A motor's encoder and temperature leads end in a round M23 receptacle that faces rearward. It needs a housing on top of the motor. Datum: a point on the motor's flat top; x across, y rearward, in mm.

- Top: M3 threads at x = ±11.5, y = -10.5 and 7, their screws sealed with threadlocker, as the two at x = 11.5 open into the motor; lead opening 12 wide, y = 1 to 13; a small plug stands 9 high at y = -4.5.
- A 1 mm rubber gasket lies between and must be squeezed to 0.8.
- From y = 22 on, the motor's end shield must slide off rearward underneath.
- Another box starts at x = 16.7; the flat ends at x = -18.5.
- Receptacle: flange 28 square, M3 screws on a 22.6 square, spigot 23.6 across; it reaches 10 inside.
- Screws are driven from above.
- Washed with jets; about 105 °C.
- 5,000 a year.

The box has to turn leads from upward to rearward, so it has two rooms at right angles. In an A380 die casting the main core forms the 12 mm wide well from below, and one slide forms the room behind the receptacle. Walls are mostly 3 mm.

The receptacle's face is 30 mm square and its axis lies 18 mm above the foot's underside, which just holds the 28 mm flange. The room behind it is 24 mm across its flats and about 15 mm deep, for the 10 mm that reach inside. Its corners are cut off to leave metal for the M3 threads.

The hood overhangs behind the foot and starts 3 mm above the foot's underside, so the end shield passes under it. Flutes in the sides, which reach 3.2 mm past the screws' centres, give a driver a straight way down to the 5.5 mm screw heads on the 4 mm foot.

Round pads 0.8 mm high under the screws set the gasket's squeeze.

The part in build123d (millimetres):

```python
"""Signal box. X and Y are the brief's; Z = 0 is the foot's underside, 0.8 above the motor's top."""

import math
from build123d import *

DRAFT = 1
FOOT_T = 4
BOX_WALL = 3
GASKET_GAP = 0.8
POWER = dict(x=16.5, width=44, foot=(-16, 16), front=-14, rear=49, floor=7, top=51,
             screw=4, screw_x=17.5, screw_y=(-11.5, 7), flute=4.1, room=22, port=(0, 13), outlet=(-2.5, -5.5),
             flange=44.5, pattern=34.9, corner=2.5, pad=6)      # receptacle MIL-DTL-5015 size 24
SIGNAL = dict(x=-23, width=30, foot=(-14, 16), front=-12.5, rear=30, floor=3, top=33,
              screw=3, screw_x=11.5, screw_y=(-10.5, 7), flute=3.2, room=12, port=(1, 13), outlet=(0, -4.5),
              flange=28, pattern=22.6, corner=2.1, pad=4.8)     # receptacle M23
SOCKET_TAP = (3, 7.5, 9.5)
CLEARANCE = {3: 3.4, 4: 4.5, 5: 5.5, 6: 6.6}    # ISO 273
PITCH = {3: 0.5, 4: 0.7, 5: 0.8, 6: 1.0, 8: 1.25}


def polar(r, angle):
    return r * math.cos(math.radians(angle)), r * math.sin(math.radians(angle))


def turned(point, angle):
    """A corner (x, y[, radius]) turned about the origin."""
    c, s = polar(1, angle)
    return (point[0] * c - point[1] * s, point[0] * s + point[1] * c, *point[2:])


def fourfold(eighth):
    """All corners of an outline with a square's symmetry, from those between 0 and 45 degrees."""
    quarter = eighth + [(p[1], p[0], *p[2:]) for p in reversed(eighth)]
    return [turned(p, a) for a in range(0, 360, 90) for p in quarter]


def oblong(width, height, radius):
    return [(x * width / 2, y * height / 2, radius) for x, y in ((1, -1), (1, 1), (-1, 1), (-1, -1))]


def lean(height, angle):
    return height * math.tan(math.radians(angle))


def anticlockwise(corners):
    return corners if sum(a[0] * b[1] - b[0] * a[1] for a, b in zip(corners, corners[1:] + corners[:1])) > 0 else corners[::-1]


def inset(corners, by):
    """An outline moved inward; its radii keep their centres."""
    corners, moved = anticlockwise(corners), []
    for a, p, b in zip(corners[-1:] + corners, corners, corners[1:] + corners[:1]):
        m, n = (Vector(s[1] - e[1], e[0] - s[0]).normalized() for s, e in ((a, p), (p, b)))
        x, y, _ = Vector(p[:2]) + (m + n) * (by / (1 + m.dot(n)))
        moved.append((x, y, *[r - by * math.copysign(1, m.cross(n).Z) for r in p[2:]]))
    return moved


def shape(corners, plane=Plane.XY):
    """A sketch through corners (x, y) or (x, y, radius)."""
    corners = anticlockwise(corners)
    with BuildSketch(plane) as sketch:
        Polygon(*[p[:2] for p in corners], align=None)
        for radius in sorted({p[2] for p in corners if len(p) > 2}):
            spots = [p[:2] for p in corners if p[2:] == (radius,)]
            fillet([v for v in sketch.vertices() if any(math.dist((v.X, v.Y), p) < 1e-4 for p in spots)], radius)
    return sketch.sketch


def drafted(corners, plane, height, angle):
    """An outline, and the same one height further on, narrowed by its draft: to be lofted."""
    return [shape(corners, plane), shape(inset(corners, lean(abs(height), angle)), plane.offset(height))]


def half_section(corners):
    """A sketch through corners (r, z[, radius]), to be revolved about Z."""
    return shape(corners, Plane.XZ)


def discs(places, d, z):
    with BuildSketch(Plane.XY.offset(z)) as sketch:
        with Locations(*places):
            Circle(d / 2)
    return sketch.sketch


def tapped_hole(tap):
    """A blind tapped hole that enters at z = 0 and runs down, with its drill's point."""
    size, thread, depth = tap
    core = (size - PITCH[size]) / 2
    with BuildPart() as hole:
        revolve(half_section([(0, 0), (size / 2, 0), (size / 2, -thread), (core, -thread), (core, -depth),
                              (0, -depth - lean(core, 20))]), Axis.Z)
    return hole.part


def box_screws(box):
    return [(side * box["screw_x"], y) for y in box["screw_y"] for side in (-1, 1)]


def box_middle(box):
    """The height of the receptacle's axis above the foot."""
    return (box["floor"] + box["top"]) / 2


def socket_screws(box):
    return [turned((box["pattern"] / 2, box["pattern"] / 2), a) for a in range(0, 360, 90)]


def socket_face(box):
    """The rear face of a box, about the receptacle's axis."""
    return Plane((0, box["rear"], box_middle(box)), x_dir=(-1, 0, 0), z_dir=(0, 1, 0))


def box_undercut(box):
    """The room under the hood, behind the foot."""
    y, far = box["foot"][1], box["rear"] + 60
    with BuildPart() as part:
        extrude(shape([(y - 0.05, -1), (y + 0.3, box["floor"], 1), (far, box["floor"]), (far, -1)], Plane.YZ), 60, both=True)
    return part.part


def box_well(box):
    """The room that rises from the foot"""
    w, front, rear = box["room"] / 2, box["front"] + BOX_WALL, box["foot"][1] - BOX_WALL
    between = sum(box["screw_y"]) / 2
    bay = [(w, between - 4, 1), (w + 6.5, between, 1.8), (w, between + 4, 1)] if box is POWER else []    # in the rib between the flutes
    side = [(w, front, 3), *bay, (w, rear, 3)]
    with BuildPart() as part:
        loft(drafted(side + [(-x, y, r) for x, y, r in reversed(side)], Plane.XY, box["top"] - BOX_WALL, 1.5), ruled=True)
    return part.part


def box_room(box):
    """The room behind the receptacle, with its window to the well"""
    flat, corner = box["width"] / 2 - BOX_WALL, box["pattern"] - 3.2 * math.sqrt(2)
    depth = box["rear"] - box["screw_y"][1] - box["flute"] - BOX_WALL - 1.5
    with BuildPart() as part:
        extrude(shape(fourfold([(flat, corner - flat, 3)])), depth, taper=1.5)
        extrude(shape(oblong(box["room"] - 2.6, 2 * flat - 3.4, 2), Plane.XY.offset(depth)), 6.5, taper=3)
    return socket_face(box).location * Rot(180, 0, 0) * part.part


def box_casting(box):
    w, x, r, corner = box["width"] / 2 + lean(box["top"] / 2, DRAFT), box["screw_x"], box["flute"], box["corner"]
    (first, second), end = box["screw_y"], box["rear"] + 5
    side = [(x - r, box["front"], corner), (x - r, first + r, r - 0.2), (w, first + r, corner), (w, second - r, corner),
            (x - r, second - r, r - 0.2), (x - r, second + r, r - 0.2), (w, second + r, corner), (w, end, corner)]
    with BuildPart() as part:
        # The body is fluted over its four screws
        loft(drafted(side + [(-p[0], *p[1:]) for p in reversed(side)], Plane.XY, box["top"], DRAFT), ruled=True)
        fillet(part.edges().group_by(Axis.Z)[-1], corner - 1.1)
        front = box["foot"][0]
        extrude(shape([(-w - 0.3, front, 3), (w + 0.3, front, 3), (w + 0.3, end), (-w - 0.3, end)]), FOOT_T, taper=2)
        split(bisect_by=socket_face(box), keep=Keep.BOTTOM)
        for room in (box_undercut, box_well, box_room):
            add(room(box), mode=Mode.SUBTRACT)
        # Pads that reach through the gasket: the screws clamp metal, and the rubber is squeezed by a fifth
        extrude(discs(box_screws(box), box["pad"], 0), -GASKET_GAP, taper=3)
    return part.part


box = SIGNAL

with BuildPart() as part:
    add(box_casting(box))
    extrude(discs(box_screws(box), CLEARANCE[box["screw"]], -GASKET_GAP), FOOT_T + GASKET_GAP, mode=Mode.SUBTRACT)
    with Locations(*[socket_face(box).location * Pos(x, y) for x, y in socket_screws(box)]):
        add(tapped_hole(SOCKET_TAP), mode=Mode.SUBTRACT)

result = part.part
```
